The robot's face lights up as four half rings and a smile, each in its own colour. Please design the part between LED board and visor that keeps the colours apart.

Datum: the board's lit face, the robot's middle, heights from the floor (mm).
- Eye rings: centres ±11.5 at 245, 13 outside, 2 wide, split at mid-height. Smile: 10 wide, near 234.
- Board: ±20.5 wide from 230 to 255.5, then ±10.5 up to 265.5. Solder tails within ±4 at 256.2.
- Head posts at ±6, 262: 4.6 diameter, with a shoulder 1.2 off the board.
- Visor: starts 2 off the board; inside it is 44 wide, from 229.5 to 257, and 9 free from the board. Its tabs (22.5 to 25.6 out, 237 to 251 high) need backing.
- A 0.2 film lies in front.

A child may push the visor with 20 N. We need 100,000 a year.

Light must leave only through the five marks, so I make an opaque box in black ABS, injection moulded, open toward the board. Its front is a 1.2 mm mask with the five windows. Behind it, walls from 1.0 mm thick run down to the board between the zones; one lies behind the split in the rings.

The box is 40 × 23.5 mm and 7.6 mm high, so film and box fit under the visor. A lug 1.2 mm thick fills the gap between board and post shoulders, and the screws that hold the board clamp it too. It has 4.8 mm holes for the posts and a window for the solder tails.

Two ears, 2 mm thick, back the visor's tabs. Each takes 10 N about 2.5 mm beyond the board's edge: 25 N mm on a section 10 × 2 mm, or 4 MPa. The five chambers have rounded corners and drafted walls, so the core pulls straight out.

The model, in CadQuery:

```python
"""Light baffle."""

import math
import cadquery as cq


def polar(at, radius, degrees):
    return (at[0] + radius * math.cos(math.radians(degrees)), at[1] + radius * math.sin(math.radians(degrees)))


def rectangle(x0, y0, x1, y1):
    return cq.Sketch().push([((x0 + x1) / 2, (y0 + y1) / 2)]).rect(x1 - x0, y1 - y0).reset()


RIB = 1.2
DRAFT = 1.2
PLAY = 0.2
POST_D = 4.6
VISOR_BACK = 13.5
EYE_X, EYE_Z, EYE_D, EYE_W, EYE_BAR, MOUTH_Z, MOUTH_W = 11.5, 245, 13, 2, 1.2, 234.4, 10
FACE_BOARD_AT = 11.5
BAFFLE_H = 7.6
BAFFLE_TOP, MOUTH_WALL = 254.5, 237.4
BAFFLE_EAR = rectangle(19.3, 240, 23.6, 250).vertices().fillet(0.6)
BAFFLE = rectangle(-20, 231, 20, BAFFLE_TOP).vertices().fillet(4)
ZONE_X, ZONE_LOW, ZONE_HIGH, ZONE_R, ZONE_END_R = 18.8, 232.2, BAFFLE_TOP - RIB, 0.9, 2.8  # the baffle's five zones
UPPER_ZONE = (
    rectangle(0.5, EYE_Z + 0.5, ZONE_X, ZONE_HIGH)
    .vertices("<X or <Y").fillet(ZONE_R).reset()
    .vertices(">X and >Y").fillet(ZONE_END_R)
)
LOWER_ZONE = rectangle(0.5, MOUTH_WALL + 0.5, ZONE_X, EYE_Z - 0.5).vertices().fillet(ZONE_R)
MOUTH_ZONE = (
    rectangle(-ZONE_X, ZONE_LOW, ZONE_X, MOUTH_WALL - 0.5)
    .vertices(">Y").fillet(ZONE_R).reset()
    .vertices("<Y").fillet(ZONE_END_R)
)
FACE_SCREWS = [(6, 262), (-6, 262)]
BAFFLE_LUG = rectangle(-9.7, BAFFLE_TOP - 0.6, 9.7, 266.9).vertices().fillet(3.2)
SOLDER_WINDOW = rectangle(-5.2, 255, 5.2, 257.6).vertices().fillet(0.5)  # for the tails of the face board's socket


def cushion(sketch, top, radius, base=-0.5):
    """An outline drawn out from its base with a draft, and rounded all round its top."""
    return (
        cq.Workplane("XY", origin=(0, 0, base))
        .placeSketch(sketch)
        .extrude(top - base, taper=DRAFT)
        .faces(">Z").edges().fillet(radius)
    )


def light(at, radius, start, end, width):
    """A window along an arc, with square ends."""
    inner, outer, middle = radius - width / 2, radius + width / 2, (start + end) / 2
    return (
        cq.Workplane("XY", origin=(0, 0, BAFFLE_H - 2))
        .moveTo(*polar(at, inner, start))
        .threePointArc(polar(at, inner, middle), polar(at, inner, end))
        .lineTo(*polar(at, outer, end))
        .threePointArc(polar(at, outer, middle), polar(at, outer, start))
        .close()
        .extrude(3)
    )


def face_lights():
    """The five lit zones: four half rings and the smile."""
    radius, rise = (EYE_D - EYE_W) / 2, math.degrees(math.asin(EYE_BAR / (EYE_D - EYE_W)))
    halves = [
        light((x, EYE_Z), radius, way * rise, way * (180 - rise), EYE_W)
        for x in (EYE_X, -EYE_X)
        for way in (1, -1)
    ]
    half, sag = MOUTH_W / 2 - 0.5, 1.4
    bend = (half**2 + sag**2) / (2 * sag)
    spread = math.degrees(math.asin(half / bend))
    smile = light((0, MOUTH_Z - 0.5 + bend), bend, 270 - spread, 270 + spread, 1.7)
    return [*halves, smile]


def light_baffle():
    """A mask with the five windows, and walls behind it that keep the colours apart. Its ears hold the visor in."""
    below = cq.Workplane("XY", origin=(0, 240, -10)).box(100, 100, 20)
    lug = cq.Workplane("XY").placeSketch(BAFFLE_LUG).extrude(RIB, taper=DRAFT)
    ear = cq.Workplane("XY").placeSketch(BAFFLE_EAR).extrude(VISOR_BACK - FACE_BOARD_AT, taper=DRAFT)
    body = cushion(BAFFLE, BAFFLE_H, 0.9).cut(below).union(lug).union(ear).union(ear.mirror("YZ"))

    under = cq.Workplane("XY", origin=(0, 0, -1))
    body = body.cut(under.placeSketch(SOLDER_WINDOW).extrude(4))
    body = body.cut(under.pushPoints(FACE_SCREWS).circle((POST_D + PLAY) / 2).extrude(4))
    for window in face_lights():
        body = body.cut(window)

    upper, lower, mouth = [cushion(zone, BAFFLE_H - RIB, RIB / 2) for zone in (UPPER_ZONE, LOWER_ZONE, MOUTH_ZONE)]
    for zone in (upper, upper.mirror("YZ"), lower, lower.mirror("YZ"), mouth):
        body = body.cut(zone)
    return body


result = light_baffle()
```
